An equipment module for an outdoor robot is a moulded tub under a printed lid, and this seal keeps rain out between them. The rim is 64 x 171 mm with 4 mm corners and 2 mm walls, and the lid stops 1.3 mm above it on the heads of ten screw posts; from the middle of the front edge these are 5.2 mm across at (-27, 5), (7, 5), (27, 20.5), (27, 166) and (-7, 166), 6.2 mm at (-26.5, 25), (-26.5, 83) and (26.5, 92), and 7.6 mm at (21, 12) and (-21, 164.5). Level with the rim, the posts have shoulders 7.6, 9 and 10 mm across under these three sizes of head. A connector fills a notch in the front wall, flush with the rim; 400 seals are needed a year.

A printed lid is not quite flat and is held only at its screws, so the seal must push back gently in between. I choose closed-cell EPDM foam, 2 mm thick, squeezed to 1.3 mm.

The band follows the tub's outline and is 3 mm wide. That covers the 2 mm wall with a margin inward, and it runs on over the top of the connector.

Each post's head passes through a hole 0.2 mm larger than itself, so the head meets the lid and takes the screw's force, and the foam is never crushed further. At least 2.3 mm of foam remains round each head, and the post's shoulder backs at least the inner 1.1 mm of it. Water that creeps down a screw is stopped there.

Collars and band flow together with 1 mm fillets in one flat piece, laser-cut from sheet. It needs no joints, and all ten holes locate it at once.

The part in FreeCAD (millimetres):

```python
"""Module gasket. Lies on the tub's rim and its connector, and round the heads of its posts. The middle of the front edge is at (0, 42)"""

import FreeCAD as App
import Part
from FreeCAD import Vector

GASKET_W = 2.6
THIN_GASKET_T = 2
MODULE_W = 64
MODULE_FRONT = 42
MODULE_REAR = 213
LID_GASKET_W = 3
LID_GASKET_R = 1
TUB_STOP_D = {2.9: 5.2, 3.5: 6.2, 5: 7.6}  # by screw: the posts' heads bridge the gasket's gap
THUMB_SCREWS = ((21, 54), (-21, 206.5))
LID_SCREWS = [(way * x, y) for way, y in ((1, MODULE_FRONT + 5), (-1, MODULE_REAR - 5)) for x in (-27, 7)] + [(27, 62.5)]
FOOT_SCREWS = ((-26.5, 67), (-26.5, 125), (26.5, 134))


def module_box(inset=0):
    """The module's outline with its edge moved in, as thick as the gasket, with sharp corners."""
    return Part.makeBox(
        MODULE_W - 2 * inset,
        MODULE_REAR - MODULE_FRONT - 2 * inset,
        THIN_GASKET_T,
        Vector(-MODULE_W / 2 + inset, MODULE_FRONT + inset, 0),
    )


def disc(x, y, d):
    return Part.makeCylinder(d / 2, THIN_GASKET_T, Vector(x, y, 0))


def with_posts(posts, radius):
    """The gasket's opening, with the posts (x, y, diameter) that stand against its inside blended in."""
    core = module_box(LID_GASKET_W + radius)
    core = core.cut([disc(x, y, d + 2 * radius) for x, y, d in posts]).removeSplitter()
    face = [f for f in core.Faces if f.CenterOfMass.z < 0.001][0]
    return face.makeOffset2D(radius).extrude(Vector(0, 0, THIN_GASKET_T))


def tub_posts():
    """Place and screw."""
    return [(x, y, d) for d, places in ((2.9, LID_SCREWS), (3.5, FOOT_SCREWS), (5, THUMB_SCREWS)) for x, y in places]


holes = [(x, y, TUB_STOP_D[d] + 0.2) for x, y, d in tub_posts()]

piece = module_box()
corners = [e for e in piece.Edges if abs(e.CenterOfMass.z - THIN_GASKET_T / 2) < 0.001]
piece = piece.makeFillet(4, corners)
piece = piece.cut(with_posts([(x, y, d + 2 * GASKET_W) for x, y, d in holes], LID_GASKET_R))
piece = piece.cut([disc(*hole) for hole in holes])

result = piece.removeSplitter()
Part.show(result)
```
